The middle body of a small servo carries its motor, gear pins and potentiometer. 100,000 a year.

Datum: centre of the lower joint face, y toward the output, z up; mm.

- Upper joint at z 21; 2 mm screws pass at (±7.4, ±17.25).
- Lips on the top case and the cover, 0.4 thick and 0.5 high, reach into the two joints, their outer faces 0.6 inside this body's outline.
- Motor, y -10.15: can 15 x 16, face at z 17.2, nose 4 x 0.6, two M1.6 screws at x ±5 from above. Its 3.55 pinion ends at z 19.85.
- Pins, 1.5 diameter, pressed in: y -1.15 from z 16.3; y -10.15 from z 22.3.
- First gear, y -1.15: 15.55 wheel, z 18.5 to 19.5.
- Second gear, y -10.15: from z 20, hollow 6.8 x 4.9 deep.
- Output gear, y 9.85: bore 5.5, z 20 to 23.2; up to 86 N sideways.
- Potentiometer, y 9.85: 9 square, face z 16.3, collar 4 x 1, 3 mm shaft upward, ears at ±6.3 along y, z 11.8, each held by a 2 x 5 thread-forming screw from below.
- Board 16.4 wide, top at z 1.1.
- Lead grommet: slot 5.7 x 3.3 in the +y wall's foot.
- Passes a 39.5 x 19.5 cut-out.

Every gear centre depends on this piece, so one moulding holds the motor's seat and both pins. Glass-filled nylon keeps them in place and takes thread-forming screws.

A 1 mm deck crosses the body, which is cored from both sides and parts at its foot. There the draft brings it to 38.6 x 18.9 mm, inside the cut-out.

The short pin stands right above the motor pinion. A 6.2 mm hood covers the pinion, open toward the first gear, and a 3.6 mm boss on it holds the pin. Both reach up into the hollow second gear.

The output gear turns on a hollow 5.42 mm boss, which leaves 0.08 mm in its bore and lets the potentiometer's shaft through. To bear 86 N the boss is ribbed to three walls above the deck, and below it the potentiometer's pocket forms a box tied to the walls. Ribs beside the motor and the pocket run down to z 1.1 and end as ledges for the board.

CAD program (build123d, mm):

```python
"""Middle case. Z = 0 lies 2 mm below the lower joint face, so heights here are 2 mm more than in the brief."""

from collections import namedtuple
from math import radians, tan
from build123d import *

DRAFT = 0.5
SLOPE = tan(radians(DRAFT))
WALL = 1.0
RIB = 0.9
BLEND = 0.3  # inside corners
LEAD_IN = 0.3
SLIP = 0.05  # gap between faces that only locate
PLAY = 0.15  # gap where nothing may bind
SNUG = 0.02  # on the diameter, round the motor's nose
FLOAT = 0.1  # under and over each gear
STACK_GAP = 0.5  # between faces of gears on different axes; half of it is left when they float toward each other
LENGTH = 38.3
WIDTH = 18.6
CORNER_R = 1.3
Z_COVER = 2
Z_SEAM = 23
SEAM_BREAK = 0.1
LIP_T, LIP_H = 0.4, 0.5
SCREW_INSET = 1.9
SCREW_X, SCREW_Y = WIDTH / 2 - SCREW_INSET, LENGTH / 2 - SCREW_INSET
POST_R = 2.1
Z_TAB = 26.4
SEAM_GROW = (Z_SEAM - Z_TAB) * SLOPE
FOOT_GROW = SEAM_GROW + (Z_SEAM - Z_COVER) * SLOPE
Stage = namedtuple("Stage", "module centres teeth shifts tips thinning root_room")
MOTOR_MESH = Stage(0.3, 9, (9, 51), (0.5, -0.5), (3.55, 15.55), (0.03, 0.25), (0.35, 0.35))
OUTPUT_MESH = Stage(0.6, 11, (11, 25), (0.4, -0.045), (8.2, 16.05), (0.03, 0.03), (0.25, 0.2))
WHEEL = 1
TIP_ROOM = 0.25
OUTPUT_INSET = 9.3
Y_OUTPUT = LENGTH / 2 - OUTPUT_INSET
Y_MIDDLE = Y_OUTPUT - OUTPUT_MESH.centres
Y_MOTOR = Y_MIDDLE - MOTOR_MESH.centres
BOARD_T = 0.8
Z_BOARD = 2.3
MOTOR_D = 15
MOTOR_L = 16
MOTOR_NOSE_D = 4
MOTOR_NOSE_H = 0.6
MOTOR_SCREW_D = 1.6
MOTOR_SCREW_PITCH = 10
POCKET_DEPTH, LEDGE_T = 6, 1.1
MOTOR_GAP = 0.1  # over the board; the tabs take up the scatter before they are soldered
Z_BOARD_TOP = Z_BOARD + BOARD_T
Z_MOTOR = Z_BOARD_TOP + MOTOR_GAP + MOTOR_L  # the motor's face, and the deck's underside
DECK_T = 1.0
Z_DECK = Z_MOTOR + DECK_T
PIN_D, LONG_PIN, SHORT_PIN = 1.5, 15.8, 9.8  # needle rollers, drawn at their longest (h13), since both ends stand in blind sockets
PIN_PRESS = 0.015  # each pin is pressed to the floor of its socket in the deck; its top is a push fit in the top case
PIN_BOSS_D, PIN_FLOOR, PIN_LEAD_IN = 3.6, 0.8, 0.2  # the socket round a pin, its floor and its mouth
Z_PIN_TOP = 34.1
PINION_H = 1.9
Z_PINION = Z_MOTOR + MOTOR_NOSE_H + PLAY
FIRST_FACE = 1.0
Z_FIRST = Z_DECK + 0.3
Z_SECOND = Z_FIRST + FIRST_FACE + STACK_GAP
HOOD_D, Z_HOOD = 6.2, Z_PINION + PINION_H + 2 * PLAY  # over the motor pinion; its ceiling
HOOD_LAP = 0.25  # how far the short pin's boss overhangs the first wheel
BELL_DEPTH = 4.9
SKIRT_BORE = 5.5
SKIRT_SEAT = 3.2
Z_SKIRT = Z_SECOND
BOSS_D, BOSS_BORE = SKIRT_BORE - 0.08, 3.3  # the least play that two moulded faces allow
POT_W = 9
POT_H = 4.5
POT_EAR_D = 3.8
POT_SCREW_PITCH = 12.6
POT_COLLAR_D, POT_COLLAR_H, POT_PAD = 4, 1, 0.8  # the deck is thicker by the pad over it
Z_POT = Z_MOTOR - POT_PAD - FLOAT  # its face
CASE_SCREW = (2, 28, 0.6, 3.7, 1.1)
POT_SCREW = (2, 5, 0.6, 3.7, 1.1)
PILOT = 0.85  # of the screw's diameter, in filled resins
CLEAR = 0.2  # over it
CORE_D = 1.1
Z_LEAD = Z_BOARD_TOP + CORE_D / 2  # level with the board and just over the lower joint, so that the case tilts lead first into its cut-out
NOTCH_W, NOTCH_H = 5.6, 2 * (Z_LEAD - Z_COVER)
UP = (Align.CENTER, Align.CENTER, Align.MIN)
DOWN = (Align.CENTER, Align.CENTER, Align.MAX)
CORNERS = [(i * SCREW_X, j * SCREW_Y) for i in (-1, 1) for j in (-1, 1)]


def level(z):
    return Plane.XY.offset(z)


def rim(shape, z):
    """The edges of a shape that lie flat at height z."""
    return shape.edges().filter_by(Plane.XY).filter_by_position(Axis.Z, z - 0.001, z + 0.001)


def sides(shape):
    return shape.faces().filter_by(Plane.XY, reverse=True)


def outline(z, grow):
    """The case's outline at height z, grown all round."""
    with BuildSketch(level(z)) as sketch:
        RectangleRounded(WIDTH + 2 * grow, LENGTH + 2 * grow, CORNER_R + grow)
    return sketch.sketch


def room(mouth, floor, grow):
    """The drafted space inside the walls and between the four screw posts, from its mouth to its floor."""
    with BuildPart() as pocket:
        with BuildSketch(level(mouth)) as plan:
            Rectangle(WIDTH + 2 * (grow - WALL), LENGTH + 2 * (grow - WALL))
            with Locations(*CORNERS):
                Circle(POST_R, mode=Mode.SUBTRACT)
            fillet(plan.vertices(), 2 * BLEND)
        extrude(amount=floor - mouth)
        draft(sides(pocket), level(mouth), DRAFT if floor > mouth else -DRAFT)
        fillet(rim(pocket, floor), BLEND)
    return pocket.part


def lips(z, grow, thickness, short):
    """Four strips inside a rectangle that is grown from the case's outline; they end short of the screw posts."""
    with BuildSketch(level(z)) as sketch:
        with GridLocations(WIDTH + 2 * grow - thickness, 0, 2, 1):
            Rectangle(thickness, 2 * (SCREW_Y - POST_R - short))
        with GridLocations(0, LENGTH + 2 * grow - thickness, 1, 2):
            Rectangle(2 * (SCREW_X - POST_R - short), thickness)
    return sketch.sketch


def hood_room():
    """Where the motor's nose and pinion stand, up through the deck."""
    with BuildPart() as pocket:
        with BuildSketch(level(Z_MOTOR)):
            with Locations((0, Y_MOTOR)):
                Circle((MOTOR_NOSE_D + SNUG) / 2)
        extrude(amount=Z_HOOD - Z_MOTOR, taper=DRAFT)
    return pocket.part


def grommet_notch():
    with BuildPart() as pocket:
        with BuildSketch(level(Z_COVER)):
            with Locations((0, LENGTH / 2)):
                Rectangle(NOTCH_W + 2 * SLIP, 4 * WALL)
        extrude(amount=NOTCH_H, taper=DRAFT)
    return pocket.part


pocket_r = MOTOR_D / 2 + 2 * SLIP
z_pin_boss = Z_SECOND + BELL_DEPTH - FLOAT
z_long_pin, z_short_pin = Z_PIN_TOP - LONG_PIN, Z_PIN_TOP - SHORT_PIN
first_tip, socket_r = MOTOR_MESH.tips[WHEEL] / 2, (PIN_D - PIN_PRESS) / 2
z_ears, to_end_wall = Z_POT - POT_H, OUTPUT_INSET - WALL / 2

with BuildPart() as part:
    # Walls and gear deck
    extrude(outline(Z_COVER, FOOT_GROW), Z_SEAM - Z_COVER, taper=DRAFT)
    chamfer(rim(part, Z_SEAM) + rim(part, Z_COVER), SEAM_BREAK)
    add(room(Z_COVER, Z_MOTOR, FOOT_GROW), mode=Mode.SUBTRACT)
    add(room(Z_SEAM, Z_DECK, SEAM_GROW), mode=Mode.SUBTRACT)
    extrude(lips(Z_SEAM, SEAM_GROW - WALL + LIP_T + SLIP, WALL, 0.3), -LIP_H - SLIP, mode=Mode.SUBTRACT)
    extrude(lips(Z_COVER, FOOT_GROW - WALL + LIP_T + SLIP, WALL, 0.3), LIP_H + SLIP, mode=Mode.SUBTRACT)

    # Under the deck: the motor's pocket
    with BuildSketch(level(Z_MOTOR)):
        with Locations((0, Y_MOTOR)):
            Circle(pocket_r + RIB + 0.1)
            Rectangle(WIDTH, MOTOR_D * 1.2, align=(Align.CENTER, Align.MIN), mode=Mode.INTERSECT)
            with Locations((0, MOTOR_D / 3)):
                Rectangle(WIDTH, MOTOR_D, align=(Align.CENTER, Align.MAX), mode=Mode.SUBTRACT)
                Rectangle(WIDTH - WALL, RIB + 0.1, align=(Align.CENTER, Align.MIN))
            Circle(pocket_r, mode=Mode.SUBTRACT)
    extrude(amount=-POCKET_DEPTH, taper=DRAFT)

    # The potentiometer's pocket and screw bosses, tied to three walls and the long pin's boss: a box that braces the output's boss
    with BuildSketch(level(Z_MOTOR)):
        with Locations((0, Y_OUTPUT)):
            RectangleRounded(POT_W + 2 * (SLIP + WALL), POT_W + 2 * (SLIP + WALL), WALL)
            SlotCenterToCenter(POT_SCREW_PITCH, POT_EAR_D, rotation=90)
            Rectangle(POT_EAR_D, to_end_wall, align=(Align.CENTER, Align.MIN))
            Rectangle(WIDTH - WALL, LEDGE_T)
    extrude(amount=z_ears - Z_MOTOR, taper=DRAFT)
    with BuildSketch(level(Z_MOTOR - POT_PAD)):
        with Locations((0, Y_OUTPUT)):
            RectangleRounded(POT_W + 2 * SLIP, POT_W + 2 * SLIP, 2 * BLEND)
    extrude(amount=z_ears - Z_MOTOR + POT_PAD, taper=-DRAFT, mode=Mode.SUBTRACT)
    with BuildSketch(level(Z_MOTOR)):
        with Locations((0, Y_MIDDLE)):
            Circle(PIN_BOSS_D / 2)
            Rectangle(RIB, Y_OUTPUT - POT_SCREW_PITCH / 2 - Y_MIDDLE, align=(Align.CENTER, Align.MIN))
        with Locations((0, Y_MOTOR)):
            Circle(pocket_r + 0.1, mode=Mode.SUBTRACT)
    extrude(amount=z_long_pin - PIN_FLOOR - Z_MOTOR, taper=DRAFT)

    # Ribs that guide the motor and end as ledges for the board
    with BuildSketch(level(Z_MOTOR)):
        for y in (Y_MOTOR, Y_OUTPUT):
            with Locations((0, y)):
                Rectangle(WIDTH - WALL, LEDGE_T)
                Rectangle(2 * pocket_r, LEDGE_T, mode=Mode.SUBTRACT)
    extrude(amount=Z_BOARD_TOP - Z_MOTOR, taper=DRAFT)

    # On the deck: the hood over the motor pinion, open toward the first gear, with the short pin's boss
    with BuildSketch(level(Z_DECK)):
        with Locations((0, Y_MOTOR)):
            Circle(HOOD_D / 2)
        with Locations((0, Y_MIDDLE)):
            Circle(first_tip + TIP_ROOM, mode=Mode.SUBTRACT)
    extrude(amount=Z_HOOD + RIB - Z_DECK, taper=2 * DRAFT)
    add(hood_room(), mode=Mode.SUBTRACT)
    with BuildSketch(level(Z_HOOD)):
        with Locations((0, Y_MOTOR)):
            Circle(PIN_BOSS_D / 2)
        with Locations((0, Y_MIDDLE)):
            Circle(first_tip - HOOD_LAP, mode=Mode.SUBTRACT)
    extrude(amount=z_pin_boss - Z_HOOD, taper=DRAFT)

    # The first gear's thrust pad, and the boss that carries the output gear, ribbed to three walls
    with Locations((0, Y_MIDDLE, Z_DECK)):
        Cylinder(PIN_BOSS_D / 2, Z_FIRST - FLOAT - Z_DECK, align=UP)
    with BuildSketch(Plane.YZ) as boss:
        with Locations((Y_OUTPUT, 0)):
            z_top, root_r = Z_SKIRT + SKIRT_SEAT - FLOAT, BOSS_D / 2 + 0.02
            Polygon((0, Z_MOTOR), (root_r + 2 * BLEND, Z_MOTOR), (root_r + 2 * BLEND, Z_DECK), (root_r, Z_DECK), (BOSS_D / 2, Z_SKIRT),
                    (BOSS_D / 2, z_top - 0.2), (BOSS_D / 2 - 0.2, z_top), (0, z_top), align=None)
        fillet(boss.vertices().sort_by_distance((root_r + Y_OUTPUT, Z_DECK, 0))[0], BLEND)
    revolve(axis=Axis((0, Y_OUTPUT, 0), (0, 0, 1)))
    with BuildSketch(level(Z_DECK)):
        with Locations((0, Y_OUTPUT)):
            Rectangle(WIDTH - WALL, WALL)
            Rectangle(WALL, to_end_wall, align=(Align.CENTER, Align.MIN))
    extrude(amount=Z_SKIRT - STACK_GAP - Z_DECK, taper=2 * DRAFT)

    # Holes, and the notch for the lead's grommet
    with Locations((0, Y_OUTPUT, Z_MOTOR - POT_PAD)):
        Hole(BOSS_BORE / 2)
        Cylinder((POT_COLLAR_D + SLIP) / 2, POT_COLLAR_H, align=UP, mode=Mode.SUBTRACT)
        Cone(POT_COLLAR_D / 2 + LEAD_IN, POT_COLLAR_D / 2, LEAD_IN, align=UP, mode=Mode.SUBTRACT)
    for y, floor, top in ((Y_MIDDLE, z_long_pin, Z_FIRST - FLOAT), (Y_MOTOR, z_short_pin, z_pin_boss)):
        with Locations((0, y, top)):
            Cylinder(socket_r, top - floor, align=DOWN, mode=Mode.SUBTRACT)
            Cone(socket_r, socket_r + PIN_LEAD_IN, PIN_LEAD_IN, align=DOWN, mode=Mode.SUBTRACT)
    with Locations((0, Y_OUTPUT, z_ears)), GridLocations(0, POT_SCREW_PITCH, 1, 2):
        Cylinder(PILOT * POT_SCREW[0] / 2, POT_SCREW[1], align=UP, mode=Mode.SUBTRACT)
        Cone(POT_SCREW[0] / 2 + SLIP, PILOT * POT_SCREW[0] / 2, LEAD_IN, align=UP, mode=Mode.SUBTRACT)
    with Locations((0, Y_MOTOR, Z_MOTOR)), GridLocations(MOTOR_SCREW_PITCH, 0, 2, 1):
        Cylinder((MOTOR_SCREW_D + CLEAR) / 2, DECK_T, align=UP, mode=Mode.SUBTRACT)
    with BuildSketch(level(Z_COVER)):
        with Locations(*CORNERS):
            Circle(CASE_SCREW[0] / 2 + SLIP + (Z_SEAM - Z_COVER) * SLOPE)
    extrude(amount=Z_SEAM - Z_COVER, taper=DRAFT, mode=Mode.SUBTRACT)
    add(grommet_notch(), mode=Mode.SUBTRACT)

result = part.part
```
